Where a gantry's pinion runs under its rack, fingers must be kept out. The guard moves with the drive. Sizes are from the pinion's axis and from the drive plate's inner face.

- Pinion: 39 mm over its tips, teeth from 11 to 27 mm off the plate. It is already on its shaft when the guard goes on.
- The rack is 17 mm wide and lies against its seat. Its tooth tips are 16.5 mm above the axis. The drive may be set up to 2.5 mm higher.
- The rack's seat faces the plate at 29.3 mm, from 3.5 mm above the axis upward. Below that, the girder's face is at 37.3 mm.
- Four M6 screws on a 70 mm circle, at 45°, hold the gearbox to the plate. Their heads are on this side, and no further holes are allowed.
- Plate and guard draw out together through an opening 96 mm wide.

The guard is a square cup whose walls step back round the rack and its seat. I fold it from 1.52 mm DC01 and zinc plate it. It shares the gearbox's four screws, so the plate needs no new holes.

At 76 mm square it passes the opening, and its walls clear the screw heads by about 7 mm. A 46 mm hole lets it slip over the 39 mm pinion.

The lower wall is 33 mm deep. It ends 4 mm from the girder, whose face isn't milled. The side walls are as deep up to 5 mm under the rack's seat, then 27 mm, which ends 2 mm from the seat. From 5 mm under the rack's teeth they run on to the top edge, 10 mm deep and 2 mm from the rack's outer face. At the highest setting, 2.5 mm remain of each 5 mm. A 10 mm flange on the top edge ends 4 mm from the rack's upper corner, or 6 mm at the highest setting.

Plain 27 mm walls, open at the top, would leave 10 mm along the girder and 11 mm beside the rack. Behind slots of 10 to 12 mm, ISO 13857 asks for 100 mm to the danger, and here the pinion turns 18.5 mm behind the walls. For slots of up to 6 mm it asks for 10 mm. The pinion is 18.5 mm behind the walls' gaps and at least 11 mm under the top one, so fingers are kept out.

The model, in CadQuery:

```python
"""Pinion guard.

The origin lies on the floor under the gantry's middle, with z up. The drive plate's inner face is at x = 927.3,
the pinion's axis at y = 0, z = 678.5, and the guard's walls point to -x.
"""

import math
import cadquery as cq

SKIN = 1.52
HALF_PLATE = 12.7
CLEAR = {3: 3.4, 4: 4.5, 5: 5.5, 6: 6.6, 8: 9}  # ISO 273
GEARBOX_CIRCLE, GEARBOX_SCREW = 70, 6
MODULE = 1.5
PINION_TEETH = 24
PINION_R = MODULE * PINION_TEETH / 2
RACK = 17
RACK_TOP = 712
RACK_SEAT_Z = 682  # lower edge of the rack's seat
Y_PINION_Z = RACK_TOP - RACK + MODULE - PINION_R
UPRIGHT_X = 940
GUARD, GUARD_GAP = 76, 5  # round each Y pinion
GUARD_DEPTHS = (33, 27, 10)  # of its walls, towards the girder, the rack's seat and the rack

half, face = GUARD / 2, UPRIGHT_X - HALF_PLATE
deep, middle, shallow = GUARD_DEPTHS
centre = (face, 0, Y_PINION_Z)
flat = half - 2 * SKIN  # from the pinion's axis to the start of each bend
diagonal = math.sqrt(0.5)

guard = cq.Workplane("YZ", origin=centre).rect(2 * flat, 2 * flat).extrude(-SKIN)

# The lower flange, with its bend
flange = (
    cq.Workplane("XZ", origin=centre)
    .moveTo(0, -flat)
    .threePointArc((-2 * SKIN * (1 - diagonal), -flat - 2 * SKIN * diagonal), (-2 * SKIN, -half))
    .lineTo(-deep, -half)
    .lineTo(-deep, -half + SKIN)
    .lineTo(-2 * SKIN, -half + SKIN)
    .threePointArc((-SKIN * (2 - diagonal), -flat - SKIN * diagonal), (-SKIN, -flat))
    .close()
    .extrude(flat, both=True)
)
wall = (
    cq.Workplane("XZ", origin=centre)
    .moveTo(-(deep + 2 * SKIN) / 2, -half + SKIN / 2)
    .rect(deep - 2 * SKIN, SKIN)
    .extrude(flat + SKIN - 0.2, both=True)  # closes a square corner
)
flange = flange.union(wall)
for angle in (0, 90, 180, 270):
    guard = guard.union(flange.rotate(centre, (face + 1, 0, Y_PINION_Z), angle))

for edge, depth in ((RACK_SEAT_Z, middle), (RACK_TOP - RACK, shallow)):  # the walls step back under the seat and under the rack's teeth
    step = cq.Workplane("XY", origin=(face - GUARD, -GUARD, edge - GUARD_GAP)).box(
        GUARD - depth, 2 * GUARD, GUARD + GUARD_GAP, centered=False
    )
    guard = guard.cut(step)

pinion_hole = cq.Workplane("YZ", origin=centre).circle(PINION_R + 5).extrude(-SKIN)
screw_holes = (
    cq.Workplane("YZ", origin=centre)
    .polarArray(GEARBOX_CIRCLE / 2, 45, 360, 4)
    .circle(CLEAR[GEARBOX_SCREW] / 2)
    .extrude(-SKIN)
)
guard = guard.cut(pinion_hole).cut(screw_holes)

result = guard
```
